- Closes the leading end of a mobile robot's welded body below a scanner slot, carries the scanner and surrounds the battery door.
- Datum: floor under the robot's middle; x across, y toward the leading end, z up, in mm.
- Side panels: inner faces at x = ±178.5, cut open from y = 30 to the end at y = 270, between z = 209 and 260. Their bottom flanges, 10 wide and 1.5 thick, lie at z = 105.
- Slot roof: underside at z = 260, from y = 24.
- Scanner: 76 across, 41 high, at (0, 195); three M3 screws on a 28 radius at 90°, 210° and 330°; lead down its middle; 0.2 kg. It needs 240° of clear view.
- Battery door: 262 wide, up to z = 190. Its 3 mm nut frame stands behind the end wall and reaches z = 203.
- Battery leads below reach z = 198. The two wheel arches, from x = ±61 to ±169 and as far as y = 100, reach z = 205.5.
- Wet floors, light bumps. 1,000 a year.

One sheet can be the end wall, the scanner's floor and the slot's back wall, so I fold it to a Z from 1.5 mm DC01. It is laser cut, welded between the side panels and powder coated with them. Three separate pieces would add two seams to weld and grind.

The end wall runs from z = 105 to 209, the floor 240 mm back, and the rear wall up to the roof at 260. That wall stands at y = 30, 165 mm behind the scanner, and hides 2 × atan(178.5/165) = 95°. About 265° stays clear.

The door opening is 263.6 mm wide and ends at z = 190.8, which leaves a 0.8 mm gap at the door's sides and top and an 18 mm band below the fold. Small notches at the lower corners clear the side panels' flanges. Three 3.4 mm holes take the scanner's screws, and a 14 mm hole its lead.

CAD program (CadQuery, mm):

```python
"""Slot floor."""

import cadquery as cq

CLEAR = {2.5: 2.7, 3: 3.4, 4: 4.5, 5: 5.5, 6: 6.6, 12: 12.5}
HALF_W, HALF_L = 180, 270
SKIN = 1.5
INNER_W = HALF_W - SKIN
BEND = 2 * SKIN
BASE_LOW = 105
SLOT_Y, SLOT_LOW, SLOT_TOP = 30, 209, 260
SILL_W = 10
DOOR_W = 262
DOOR_H = 85
SEAM = 0.8
LIDAR_Y, LIDAR_R = 195, 28


def make_slot_floor():
    # folded sheet, drawn in (y, z): SKIN inside the bends, BEND outside
    nose = (
        cq.Workplane("YZ")
        .moveTo(HALF_L, BASE_LOW)
        .lineTo(HALF_L, SLOT_LOW - BEND)
        .tangentArcPoint((-BEND, BEND))
        .lineTo(SLOT_Y + SKIN, SLOT_LOW)
        .tangentArcPoint((-SKIN, SKIN))
        .lineTo(SLOT_Y, SLOT_TOP)
        .lineTo(SLOT_Y - SKIN, SLOT_TOP)
        .lineTo(SLOT_Y - SKIN, SLOT_LOW + SKIN)
        .tangentArcPoint((BEND, -BEND))
        .lineTo(HALF_L - BEND, SLOT_LOW - SKIN)
        .tangentArcPoint((SKIN, -SKIN))
        .lineTo(HALF_L - SKIN, BASE_LOW)
        .close()
        .extrude(INNER_W, both=True)
    )

    # clears the side panels' sills
    notch = cq.Workplane(
        "XY", origin=(HALF_W - SILL_W - 0.5, HALF_L - BEND, BASE_LOW)
    ).box(SILL_W + 0.5, BEND, BEND, centered=False)
    nose = nose.cut(notch).cut(notch.mirror("YZ"))

    lidar = cq.Workplane("XY", origin=(0, LIDAR_Y, SLOT_LOW))
    nose = nose.cut(
        lidar.polarArray(LIDAR_R, 90, 360, 3).circle(CLEAR[3] / 2).extrude(-SKIN)
    )
    nose = nose.cut(lidar.circle(14 / 2).extrude(-SKIN))

    door = (
        cq.Workplane("XY", origin=(0, HALF_L - SKIN, BASE_LOW))
        .box(DOOR_W + 2 * SEAM, SKIN, DOOR_H + SEAM, centered=(True, False, False))
        .edges("|Y and >Z")
        .fillet(2 + SEAM)
    )
    return nose.cut(door)


result = make_slot_floor()
```
